Left post of a dispensing portal, 300 a year, indoors. It joins base to beam and carries leads up inside. Datum: inner face (x outward), front face (y back), bench (z up), in mm.

Inner face:
- base: M6 at y 13/77, z 50/160; 5 mm dowels at y 45, z 50/160
- beam: M6 at y 44/80, z 487/577; 5 mm dowel at y 62, z 484
- buffers: M4 at y 7.5, z 524/540
- leads: y 63.5, z 105/499/565

Outer face:
- air box: M4 at y 22/70, z 375/545; leads at y 63.5, z 565
- solenoid: M3 at y 70, z 425/455

Front cover: M3 at x 23, z 508.5/555.5. Rear hood, flush with the beam's back at y 90: M3 at x 15, z 510/554. Top cap: M3 at x 23.5, y 13/32, z 588.

A carriage hitting its buffers pushes outward with about 1,000 N at z 532.

Leads inside and screws on every side call for a hollow profile with walls thick enough to tap. It is extruded in 6063, sawn to 558 mm, drilled and tapped. The section is 30 x 90 mm with two chambers. The inner wall, which meets base and beam, is 5 mm; the front, rear and outer walls are 4 mm.

The M6 heads pass through 11.5 mm holes in the outer wall and bear on the inner one, so tightening can't crush the chambers. Two solid ribs on the outer wall take the cap's screws.

Leads pass through slots of 26 x 15 mm: three in the inner wall, and one in the outer wall towards the air box.

The buffer load bends the post most at its upper foot bolts: 1,000 x 372 = 372 N m. With the holes taken off, about 6,700 mm³ of section modulus remains, so the stress is 56 MPa, low for this alloy.

The part in CadQuery (millimetres):

```python
"""Left upright. Outward is -x here; y and z run as in the brief."""

import cadquery as cq

PITCH = {3: 0.5, 4: 0.7, 5: 0.8, 6: 1.0, 8: 1.25}
CLEAR = {3: 3.4, 4: 4.5, 5: 5.5, 6: 6.6, 8: 9}
COUNTERBORE = {3: 6.5, 4: 7.8, 5: 9.5, 6: 11.5}
BASE_W = 700
COVER_H = 38
BUFFER_H = 30.5
X_BUFFER_PITCH = 16
UPRIGHT_W, UPRIGHT_D, UPRIGHT_Y, UPRIGHT_TOP = 30, 90, 360, 588
UPRIGHT_FOOT, UPRIGHT_WALL, UPRIGHT_PAD = 30, 4, 5
FOOT_BOLTS = [(y, z) for y in (373, 437) for z in (50, 160)]
FOOT_DOWELS = [(405, z) for z in (50, 160)]
CAP_PORTS = [(23.5, 13), (23.5, 32)]
BEAM_Z = 532
BEAM_Y = UPRIGHT_Y + COVER_H
BEAM_PORTS = [(y, z) for y in (-45, 45) for z in (-6, -42)]
BEAM_DOWEL = (-48, -24)
X_MOTOR = -318
X_COVER_SCREWS = (746, 47)
X_HOOD_X = X_MOTOR + 12
X_HOOD_SCREWS = (118, 44)
DUCT_Y = 423.5
DUCT_Z = 105
DUCT_OFFSET = 33
DUCT_SLOT = (26, 15)
DUCT_R = 5.5
BOX_SCREWS = [(y, z) for y in (382, 430) for z in (375, 545)]
SOLENOID_Y, SOLENOID_Z, SOLENOID_PITCH = 430, 440, 30

OUTER = cq.Plane.named("YZ", origin=(-UPRIGHT_W, 0, 0))
INNER = cq.Plane.named("YZ")
FRONT = cq.Plane.named("XZ")
BACK = cq.Plane.named("XZ", origin=(0, UPRIGHT_D, 0))
TOP = cq.Plane.named("XY", origin=(0, 0, UPRIGHT_TOP))


def span(width, middle=0):
    return middle - width / 2, middle + width / 2


def column(spots, width, depth, radius):
    """Upright bars with rounded corners, as tall as the part."""
    return (
        cq.Workplane("XY", origin=(0, 0, UPRIGHT_FOOT))
        .pushPoints(spots)
        .rect(width, depth)
        .extrude(UPRIGHT_TOP - UPRIGHT_FOOT)
        .edges("|Z")
        .fillet(radius)
    )


def drill(body, plane, spots, d, depth):
    """Round holes from a plane; a negative depth runs against its normal."""
    return body.cut(cq.Workplane(plane).pushPoints(spots).circle(d / 2).extrude(depth))


# Two chambers, a thick wall toward the base, and two solid ribs for the cap's screws.
part = column([(-UPRIGHT_W / 2, UPRIGHT_D / 2)], UPRIGHT_W, UPRIGHT_D, 1)
for front, back in ((UPRIGHT_WALL, 27), (30, UPRIGHT_D - UPRIGHT_WALL)):
    middle = (-(UPRIGHT_W + UPRIGHT_PAD - UPRIGHT_WALL) / 2, (front + back) / 2)
    part = part.cut(column([middle], UPRIGHT_W - UPRIGHT_PAD - UPRIGHT_WALL, back - front, 0.5))
part = part.union(column([(-(x + 1.25), y) for x, y in CAP_PORTS], 9.5, 7, 2))
part = part.cut(
    cq.Workplane("XY", origin=(0, 0, UPRIGHT_FOOT))
    .pushPoints([(0, y) for y in span(UPRIGHT_D - 24, UPRIGHT_D / 2)])
    .rect(1.6, 2)
    .extrude(UPRIGHT_TOP - UPRIGHT_FOOT)
)

cover_x = -(X_COVER_SCREWS[0] - BASE_W) / 2
part = drill(part, FRONT, [(cover_x, z) for z in span(X_COVER_SCREWS[1], BEAM_Z)], 3, -UPRIGHT_WALL)

# Blind threads, their cores drilled three pitches deeper.
ports = [(-x, y) for x, y in CAP_PORTS]
part = drill(part, TOP, ports, 3, -8)
part = drill(part, TOP, ports, 3 - PITCH[3], -(8 + 3 * PITCH[3]))

# Bolt heads pass the outer wall and bear on the inner one.
bolts = [(y - UPRIGHT_Y, z) for y, z in FOOT_BOLTS + [(BEAM_Y - h, BEAM_Z + u) for u, h in BEAM_PORTS]]
part = drill(part, OUTER, bolts, CLEAR[6], UPRIGHT_W)
part = drill(part, OUTER, bolts, COUNTERBORE[6], UPRIGHT_W - UPRIGHT_PAD)

dowels = [(y - UPRIGHT_Y, z) for y, z in FOOT_DOWELS]
part = drill(part, OUTER, dowels, 5, UPRIGHT_W)
part = drill(part, OUTER, dowels, 6.6, UPRIGHT_WALL)
part = drill(part, INNER, [(COVER_H - BUFFER_H, z) for z in span(X_BUFFER_PITCH, BEAM_Z)], 4, -UPRIGHT_PAD)
part = drill(part, INNER, [(COVER_H - BEAM_DOWEL[1], BEAM_Z + BEAM_DOWEL[0])], 5, -UPRIGHT_PAD)

for z, depth in ((BEAM_Z + DUCT_OFFSET, UPRIGHT_W), (BEAM_Z - DUCT_OFFSET, UPRIGHT_PAD), (DUCT_Z, UPRIGHT_PAD)):
    part = part.cut(
        cq.Workplane(INNER)
        .pushPoints([(DUCT_Y - UPRIGHT_Y, z)])
        .rect(*DUCT_SLOT)
        .extrude(-depth)
        .edges("|X")
        .fillet(DUCT_R)
    )

hood_x = X_HOOD_X + (BASE_W - X_HOOD_SCREWS[0]) / 2
part = drill(part, BACK, [(hood_x, z) for z in span(X_HOOD_SCREWS[1], BEAM_Z)], 3, UPRIGHT_WALL)
part = drill(part, OUTER, [(y - UPRIGHT_Y, z) for y, z in BOX_SCREWS], 4, UPRIGHT_WALL)
part = drill(part, OUTER, [(SOLENOID_Y - UPRIGHT_Y, z) for z in span(SOLENOID_PITCH, SOLENOID_Z)], 3, UPRIGHT_WALL)

result = part
```
